Below the hub of a door gripper's column, this part carries the pivot of the turning drive. Take heights from the hub's axis and depths forward from the column's back face. The hub is a level cylinder of 100 mm diameter. The pivot's sleeve, 46 mm across, lies parallel to it 108 mm lower and runs from 4 mm behind the back face to 56 mm ahead. From 58 mm ahead a 78 mm flange turns on the sleeve's axis. A plate with end stops is welded on underneath, 226 mm below the axis. The sleeve brings up to 7 kN sideways, acting 102 mm ahead, and 6 kN down; a stop brings up to 11 kN down, 55 mm to either side and 76 mm ahead. Yearly need: 20, welded and painted.

Depth is what the flange decides. A 70 mm tube would run into it, as it starts 58 mm ahead. A 70 by 50 by 3 mm tube, flush at the back, lets the sleeve stand out 6 mm in front and 4 mm behind, so both ends can be welded all round.

At the hub's rim, 7 kN × 58 mm bends the tube with 32 MPa, and 7 kN × 77 mm twists it with 29. The 6 kN down, 77 mm ahead of the tube's middle, adds 44 MPa of bending forward and 9 of pull, which makes about 100 MPa in all. A stop is harder on the section at the sleeve's hole: 605 N m sideways, 561 N m forward and the pull make about 215 MPa, even without the sleeve's help. S355 takes that with 3 mm of wall.

The tube is sawn to length and coped to the hub's 100 mm circle. A 46.2 mm hole goes through both walls for the sleeve; its 0.2 mm of play lets the jig place the sleeve. Its seat is bored after welding, so this hole needs no accuracy.

The model, in build123d:

```python
"""Column foot, drawn upside down: z runs down from the hub's axis, and y = 0 is the tube's middle, 25 mm ahead of the column's back face."""

from collections import namedtuple
from build123d import *

BACK = (0, 1, 0)
UP = (Align.CENTER, Align.CENTER, Align.MIN)
Tube = namedtuple("Tube", "w h wall r")
FOOT_TUBE = Tube(70, 50, 3, 6)
COPE_AT = 38.6
FOOT_L = 226
HUB_D = 100
MODULE = 3
PINION_TEETH = 24
WHEEL_TEETH = 48
ROCKER_Z = -MODULE * (PINION_TEETH + WHEEL_TEETH) / 2
SLEEVE_D = 46
SLEEVE_HOLE = SLEEVE_D + 0.2


def hole(at, along, d, depth):
    with Locations(Plane(at, z_dir=along)):
        Cylinder(d / 2, depth, align=UP, mode=Mode.SUBTRACT)


def tube_section(tube):
    with BuildSketch() as section:
        RectangleRounded(tube.w, tube.h, tube.r)
        RectangleRounded(tube.w - 2 * tube.wall, tube.h - 2 * tube.wall, tube.r - tube.wall, mode=Mode.SUBTRACT)
    return section.sketch


with BuildPart() as foot:
    extrude(Pos(0, 0, COPE_AT) * tube_section(FOOT_TUBE), amount=FOOT_L - COPE_AT)
    hole((0, -FOOT_TUBE.h, 0), BACK, HUB_D, 2 * FOOT_TUBE.h)
    hole((0, -FOOT_TUBE.h, -ROCKER_Z), BACK, SLEEVE_HOLE, 2 * FOOT_TUBE.h)  # for the rocker's sleeve

result = foot.part
```
